- Holds one end of a removable centre post to a cabinet's front rail. Two doors latch on that post.
- Datum: the rail's edge z = 0, with the post rising from it; front plane y = 0, forwards positive.
- Rail edge: a flat steel flange 20 mm deep, to weld to.
- Post: a 1 mm channel, 48 mm wide inside, whose face must lie flush with the front plane.
- Post screw: M4 from the front, 16 mm from the rail. Its thread must be blind, so that no gas escapes; a clinch nut with a 5.4 mm seat is available.
- Load: a 250 N pull on a latched door at the post's mid-height, so 125 N forwards at each end.
- 1,800 a year.

The lug must bring a thread up behind the post's face and pass 125 N into the rail. A small angle does both, with one bend.

The upright leg stands 1 mm behind the front plane, exactly the post's thickness, so the post comes out flush with no adjustment. It is 26 mm high, with the 5.4 mm seat for the clinch nut at 16 mm. The foot runs back to 18 mm, within the rail's flange, and is welded there. At 45 mm wide, the lug leaves the post 1.5 mm on each side.

The bend sets the thickness. The screw pulls 15 mm above the foot's middle, so it carries 1,875 N mm. In 2 mm sheet that is about 62 MPa. In 1 mm it would be 250 MPa, too much for soft DC01. I therefore take 2 mm DC01, laser cut and bent.

The model, in FreeCAD:

```python
"""Post lug. It stands on a rail, one sheet behind its face, and so sets the post flush."""

import math

import FreeCAD as App
import Part
from FreeCAD import Vector

T = 1
BACKING_T = 2
BEND_R = 0.8
LIP = 20
LUG_W = 45
LUG_H = 26
LUG_SCREW = 16
CLINCH_M4 = 5.4

inner_r = BEND_R * BACKING_T
outer_r = inner_r + BACKING_T
bend_y = -T - outer_r
bend_z = outer_r


def point(y, z):
    return Vector(-LUG_W / 2, y, z)


def bend_arc(r):
    d = r * math.sqrt(0.5)
    return Part.Arc(
        point(bend_y, bend_z - r),
        point(bend_y + d, bend_z - d),
        point(bend_y + r, bend_z),
    ).toShape()


# Folded sheet seen end-on
profile = Part.Wire([
    Part.makeLine(point(2 * T - LIP, 0), point(bend_y, 0)),
    bend_arc(outer_r),
    Part.makeLine(point(-T, bend_z), point(-T, LUG_H)),
    Part.makeLine(point(-T, LUG_H), point(-T - BACKING_T, LUG_H)),
    Part.makeLine(point(-T - BACKING_T, LUG_H), point(-T - BACKING_T, bend_z)),
    bend_arc(inner_r),
    Part.makeLine(point(bend_y, BACKING_T), point(2 * T - LIP, BACKING_T)),
    Part.makeLine(point(2 * T - LIP, BACKING_T), point(2 * T - LIP, 0)),
])
lug = Part.Face(profile).extrude(Vector(LUG_W, 0, 0))

hole = Part.makeCylinder(CLINCH_M4 / 2, T + BACKING_T, Vector(0, 0, LUG_SCREW), Vector(0, -1, 0))
lug = lug.cut(hole)

result = lug
Part.show(result)
```
